This column holds the idle-end bearing of a turning frame. Datum: the middle of the top of its steel foot plate.

- The bearing axis is 593 mm above the datum. A steel seat ring, 180 mm in diameter, is let into the column's frame-side face, which stands 100 mm from the datum.
- The bearing, 165 mm across its flange, goes in and out from the opposite side. The shaft and its end screw reach 91 mm behind the frame-side face.
- A sheet cover, 250 × 250 mm and centred on the axis, closes that service opening with four M6 screws on a 224 mm square.
- A steel plate, 12 mm thick, is let into the column's open top, flush with its end, and welded all round.
- The foot plate's screws, with 24 mm washers, stand 240 mm to each side of the datum.
- The bearing load is 5.6 kN downward.
- Welding dust must stay out.
- 150 a year.

The openings size this column, not the load: 5.6 kN stresses any section that can hold a 180 mm ring by only a few N/mm². One length of hollow section 400 × 200 × 8 in S235 needs no long seams, and it is sawn to 743 mm.

Its 400 mm width leaves 110 mm of wall on each side of the ring's bore and still clears the washers at the foot. The 200 mm depth leaves about 100 mm behind the shaft's end for tools. The top ends 25 mm above the cover.

The bore is milled to 180.6 mm, which gives the ring 0.3 mm a side for welding. The rear window is 200 × 200 mm with 15 mm corners, so the 165 mm bearing passes and the cover overlaps by 25 mm all round. The 8 mm wall takes the M6 threads directly. The top edges and both edges of the window, outside and inside the wall, are broken 0.4 mm for hands. Left sharp, the window's inner edge could cut a hand that is pulled back out.

The part in FreeCAD (millimetres):

```python
"""Tail column."""

import FreeCAD as App
import Part
from FreeCAD import Vector

AXIS_Z = 785
WELD_GAP = 0.3  # a side, between the seat ring and its bore, for welding
EDGE_BREAK = 0.4  # on cut edges that a hand meets; small pieces are tumbled instead
RAIL_H = 150
FOOT_T = 12
PAD_T = 14
SHIM_T = 1
BASE_TOP = FOOT_T + RAIL_H
COLUMN_TOP = 935
COLUMN_L, COLUMN_W, COLUMN_R = 200, 400, 20
COLUMN_WALL = 8  # hollow section EN 10219 400 x 200 x 8
PLATE_T = 15
WINDOW_R = 15
TAIL_WINDOW = 200
TAIL_COVER_PITCH = 224
COLUMN_Z = BASE_TOP + PAD_T + SHIM_T + PLATE_T
COLUMN_H = COLUMN_TOP - COLUMN_Z
TAIL_SEAT_D = 180


def corners_of(width, height):
    return [(-width / 2, -height / 2), (width / 2, -height / 2), (width / 2, height / 2), (-width / 2, height / 2)]


def rounded_block(width, height, depth, radius):
    """A block that stands on XY, centred on Z, with its upright edges rounded."""
    block = Part.makeBox(width, height, depth, Vector(-width / 2, -height / 2, 0))
    uprights = [e for e in block.Edges if abs(e.CenterOfMass.z - depth / 2) < 1e-6]
    return block.makeFillet(radius, uprights)


def tube(width, height, wall, radius, length):
    outside = rounded_block(width, height, length, radius)
    inside = rounded_block(width - 2 * wall, height - 2 * wall, length, radius - wall)
    return outside.cut(inside)


TAIL_COVER_SCREWS = [(y, AXIS_Z + z) for y, z in corners_of(TAIL_COVER_PITCH, TAIL_COVER_PITCH)]
AXIS_X = Vector(1, 0, 0)
AXIS_H = AXIS_Z - COLUMN_Z  # height of the axis over the column's foot
CUT_L = 3 * COLUMN_WALL  # through one wall, with a wall's thickness to spare on each side

column = tube(COLUMN_L, COLUMN_W, COLUMN_WALL, COLUMN_R, COLUMN_H)
top_edges = [e for e in column.Edges if abs(e.CenterOfMass.z - COLUMN_H) < 1e-6]
column = column.makeChamfer(EDGE_BREAK, top_edges)

seat_bore = Part.makeCylinder(
    TAIL_SEAT_D / 2 + WELD_GAP, CUT_L, Vector(COLUMN_L / 2 - 2 * COLUMN_WALL, 0, AXIS_H), AXIS_X
)
column = column.cut(seat_bore)

cut_x = -COLUMN_L / 2 - COLUMN_WALL
window = rounded_block(TAIL_WINDOW, TAIL_WINDOW, CUT_L, WINDOW_R)
window.Placement = App.Placement(Vector(cut_x, 0, AXIS_H), App.Rotation(Vector(0, 1, 0), 90))
column = column.cut(window)
for y, z in TAIL_COVER_SCREWS:
    column = column.cut(Part.makeCylinder(6 / 2, CUT_L, Vector(cut_x, y, z - COLUMN_Z), AXIS_X))

# the window, outside and inside the wall
window_edges = [
    e
    for e in column.Edges
    if min(abs(e.CenterOfMass.x + COLUMN_L / 2), abs(e.CenterOfMass.x + COLUMN_L / 2 - COLUMN_WALL)) < 1e-4
    and abs(e.CenterOfMass.y) < TAIL_WINDOW / 2 + 1
    and abs(e.CenterOfMass.z - AXIS_H) < TAIL_WINDOW / 2 + 1
]
column = column.makeChamfer(EDGE_BREAK, window_edges)

result = column
Part.show(result)
```
